- A soft, warm grip on the steel lever of a hand valve.
- Distances are from the lever's pivot. The grip is a straight strip, 20 x 2.5 mm, from 35 mm out to a blunt point at 126.6 mm.
- The strip has a pair of barbs on its edges at 50 mm and another at 62 mm, each 0.5 mm high, with the steep side towards the pivot.
- A lock slider on the lever comes out to 35 mm and must stay free.
- The strip's underside is 29 mm above the pipe clamps, and fingers need 25 mm of that.
- The hand pulls sideways with up to 90 N. The sleeve must not slip off.
- Indoor use. The lever is taken off when the valve is baked.
- 5,000 needed each year.

Plasticised PVC is soft to the hand and cheap, and the bake does not reach it. I mould it straight onto the lever, so the material fills in behind the barbs and their steep sides hold it against a pull towards the tip. No glue is needed.

The wall is 1.5 mm round the plain strip and 1 mm over the barbs, which makes the grip 23 x 5.5 mm and leaves 27.5 mm for fingers over the clamps. 

The sleeve starts at 37.5 mm, 2.5 mm beyond the slider's furthest point, and covers the tip to 128 mm. That gives about 90 mm, room for a whole hand.

The long edges are rounded to 2 mm for comfort. Over the strip's square corners this still leaves 1.3 mm of wall, and over the corners of the barbs 0.9 mm, the thinnest place. The point and its shoulders are rounded to 6.5 mm in plan, and the open end to 0.6 mm.

The model, in build123d:

```python
"""Sleeve."""

from math import cos, radians, sin, tan
from build123d import *

CAST_EDGE = 0.6
STEM_D = 10
STEM_FLATS = 6
LEVER_W, LEVER_T, LEVER_BEND = 20, 2.5, 2.5
LEVER_H, LEVER_RISE, LEVER_REACH = 40, 24, 127
KNEE, SLOPE = 13.5, 50
HEEL, HEEL_SHOULDER = 9, 4.5
TAB_W, TAB_X, TAB_H = 6.5, 12, 25.5  # the valve turns with about 2 N m, and the tab bears 3.7 N m beyond that
PADLOCK_D, PADLOCK_AT = 8, 20  # a shackle of 4.7 mm or more leaves the slider 4.6 of lift at most
KEY_PLAY = 0.1
SLEEVE_FROM, SLEEVE_WALL, SLEEVE_EDGE = 37.5, 1.5, 2
TIP_ANGLE, TIP_R = 23, 5
BARBS_AT, BARB_L, BARB = (50, 62), 5, 0.5  # key the sleeve
SLOPE_L = LEVER_RISE / sin(radians(SLOPE))
SLOPE_PLANE = Plane(Pos(KNEE, 0, 0) * Rot(0, -SLOPE, 0))


def strip(points, radius, thickness, width):
    """Bent strip about a centre line in XZ; radius is inside the bends."""
    with BuildPart() as part:
        with BuildLine(Plane.XZ) as path:
            FilletPolyline(*points, radius=radius + thickness / 2)
        with BuildSketch(Plane(path.line @ 0, x_dir=(0, 1, 0), z_dir=path.line % 0)):
            Rectangle(width, thickness)
        sweep()
    return part.part


def grip_outline(start, wall=0):
    """The lever's plan from start to its blunt point, grown by a wall."""
    side, point = LEVER_W / 2 + wall, LEVER_REACH + wall / cos(radians(TIP_ANGLE))
    shoulder = point - side * tan(radians(TIP_ANGLE))
    with BuildSketch() as plan:
        Polygon((start, -side), (shoulder, -side), (point, 0), (shoulder, side), (start, side), align=None)
        fillet(plan.vertices().sort_by(Axis.X)[2:], TIP_R + wall)
    return plan.sketch


def make_lever():
    mid = LEVER_T / 2
    knee = KNEE - mid * tan(radians(SLOPE / 2))
    path = [(-TAB_X - mid, TAB_H - LEVER_H), (-TAB_X - mid, mid), (knee, mid),
            (knee + SLOPE_L * cos(radians(SLOPE)), LEVER_RISE + mid), (LEVER_REACH + 1, LEVER_RISE + mid)]
    with BuildPart() as lever:
        add(strip(path, LEVER_BEND, LEVER_T, 2 * LEVER_W))
        with BuildSketch():
            half = [(-2 * TAB_X, TAB_W / 2), (-HEEL, TAB_W / 2), (-HEEL_SHOULDER, LEVER_W / 2)]
            Polygon(*[(x, -y) for x, y in half], *half[::-1], align=None)
            add(grip_outline(-HEEL_SHOULDER))
            with Locations(*[(x, 0) for x in BARBS_AT]):
                side = LEVER_W / 2
                Polygon((0, -side - BARB), (BARB_L, -side), (BARB_L, side), (0, side + BARB), align=None)
        extrude(amount=LEVER_H, both=True, mode=Mode.INTERSECT)
        with BuildSketch():  # keyed on the stem's flats
            Circle((STEM_D + KEY_PLAY) / 2)
            Rectangle(2 * STEM_D, STEM_FLATS + KEY_PLAY, mode=Mode.INTERSECT)
        extrude(amount=LEVER_T, mode=Mode.SUBTRACT)
        with BuildSketch(SLOPE_PLANE):
            with Locations((PADLOCK_AT, 0)):
                Circle(PADLOCK_D / 2)
        extrude(amount=LEVER_T, mode=Mode.SUBTRACT)
    return lever.part


def sleeve_insert():
    """The lever, with the middle of its grip on z = 0."""
    return Pos(0, 0, -LEVER_RISE - LEVER_T / 2) * make_lever()


def sleeve_outside():
    with BuildPart() as sleeve:
        extrude(grip_outline(SLEEVE_FROM, SLEEVE_WALL), amount=LEVER_T / 2 + SLEEVE_WALL, both=True)
        fillet(sleeve.edges().filter_by(Plane.XY).filter_by(lambda e: e.center().X > SLEEVE_FROM + 1), SLEEVE_EDGE)
        fillet(sleeve.faces().sort_by(Axis.X)[0].edges(), CAST_EDGE)
    return sleeve.part


with BuildPart() as sleeve:
    add(sleeve_outside())
    add(sleeve_insert(), mode=Mode.SUBTRACT)

result = sleeve.part
```
